Please design the upper plate that closes the cable neck of a motor's terminal box. Heights are from the box's mounting face, sideways from its centreline.

The neck's end face is 40 high, from 11.5 to 51.5, about 76 wide, with bevelled corners. It has M4 threads at ±31.7, heights 21.7 and 39. A rubber seal stands 0.7 proud of it and must be pressed flush.

Cables of 15 mm at +12.5 and 9 mm at −18 are centred at height 35.5 and already carry plugs, so nothing may need threading on. A saddle supports them from below: 54.1 wide and 8 thick, up to 35.3. On its inner 4 mm it has wings that reach out to the neck's sides and up to 44.8, leaving 51.5 free between them. The same four screws should hold plate and saddle. Don't exceed 10 mm. 2,000 a year.

The plate has to come down over cables that already lie in the saddle, so it is a fork. Its upper part holds the top halves of two openings, 16 and 9.5, and two legs run down beside the saddle.

It is 8 thick in two layers of 4. The outer layer has the legs, about 10 wide, outside a 54.5 gap. The inner layer is cut away behind them for the saddle's wings. Each screw therefore passes a leg and then a wing, and four screws clamp both pieces. Between the wings a block 51.1 wide reaches down to 35.5 at full depth, so the seal is pressed right up to the cables. Play to the saddle is 0.2.

All of it is flat steps and through cuts, so I mill it from 6061-T6 flat bar, with inside corners of 1.7 that a small cutter can reach, then tumble and paint it. The outline follows the neck's.

CAD program (OpenSCAD, mm):

```openscad
// Entry plate. x is sideways from the centreline and y is the height above the box's mounting face; z is 0 at the outer face and runs toward the neck.
// In the constants' names, Y means sideways and Z means height.

$fn = 96;
eps = 0.01;

DIE_DRAFT = 1.2;
M4_CLEARANCE = 4.5;
BOX_WIDTH = 76;
GASKET_SQUEEZED = 1.3;
BASE_TOP = 10.2;
HOOD_BOTTOM = BASE_TOP + GASKET_SQUEEZED;
CROWN = 51.5;
CROWN_WIDTH = 48;
BEVEL_ANGLE = 38;
NECK_BEVEL = 5.5;
ENTRY_THICK = 8;
ENTRY_LAP = 4;
ENTRY_SPLIT = 35.5;
SADDLE_WIDTH = 54.5;
WING_TOP = 45;
ENTRY_R = 1.7;
ENTRY_SCREW_Y = 31.7;
ENTRY_SCREW_Z = [21.7, 39];
ENTRIES = [[12.5, 16], [-18, 9.5]];  // place sideways and diameter: motor cable, feedback cable

BEVEL = tan(BEVEL_ANGLE);

// Half the neck's width at height z; its sides have draft.
function side_at(z) = BOX_WIDTH / 2 - (z - HOOD_BOTTOM) * tan(DIE_DRAFT);

// All that lies under the neck's two upper bevels, seen along the cables.
module bevel_outline() {
    reach = BOX_WIDTH / 2 + 5;
    shoulder = CROWN - (reach - CROWN_WIDTH / 2) * BEVEL;
    polygon([
        [reach, 0],
        [reach, shoulder],
        [0, CROWN + CROWN_WIDTH / 2 * BEVEL],
        [-reach, shoulder],
        [-reach, 0]
    ]);
}

// The eight-sided section of the neck and of the entry plate.
module neck_outline() {
    low = HOOD_BOTTOM + NECK_BEVEL;
    intersection() {
        polygon([
            [side_at(low) - NECK_BEVEL, HOOD_BOTTOM],
            [side_at(low), low],
            [side_at(CROWN), CROWN],
            [-side_at(CROWN), CROWN],
            [-side_at(low), low],
            [-side_at(low) + NECK_BEVEL, HOOD_BOTTOM]
        ]);
        bevel_outline();
    }
}

// The saddle fills the plate's fork, and its wings lie behind the fork's legs.
module fork() {
    offset(r = ENTRY_R) offset(delta = -ENTRY_R)
        translate([-SADDLE_WIDTH / 2, ENTRY_SPLIT - CROWN])
            square([SADDLE_WIDTH, CROWN]);
}

module wings() {
    notch = SADDLE_WIDTH - 2 * ENTRY_R;
    offset(r = ENTRY_R) offset(delta = -ENTRY_R)
        offset(r = -ENTRY_R) offset(delta = ENTRY_R)
            difference() {
                translate([-BOX_WIDTH / 2 - 2, WING_TOP - CROWN])
                    square([BOX_WIDTH + 4, CROWN]);
                translate([-notch / 2, ENTRY_SPLIT])
                    square([notch, CROWN]);
            }
}

module through_hole(d) {
    translate([0, 0, -eps])
        cylinder(d = d, h = ENTRY_THICK + 2 * eps);
}

difference() {
    union() {
        // Outer layer
        linear_extrude(ENTRY_THICK - ENTRY_LAP)
            difference() {
                neck_outline();
                fork();
            }
        // Inner layer
        translate([0, 0, ENTRY_THICK - ENTRY_LAP])
            linear_extrude(ENTRY_LAP)
                difference() {
                    neck_outline();
                    wings();
                }
    }
    for (entry = ENTRIES)
        translate([entry[0], ENTRY_SPLIT, 0])
            through_hole(entry[1]);
    for (z = ENTRY_SCREW_Z, side = [1, -1])
        translate([side * ENTRY_SCREW_Y, z, 0])
            through_hole(M4_CLEARANCE);
}
```
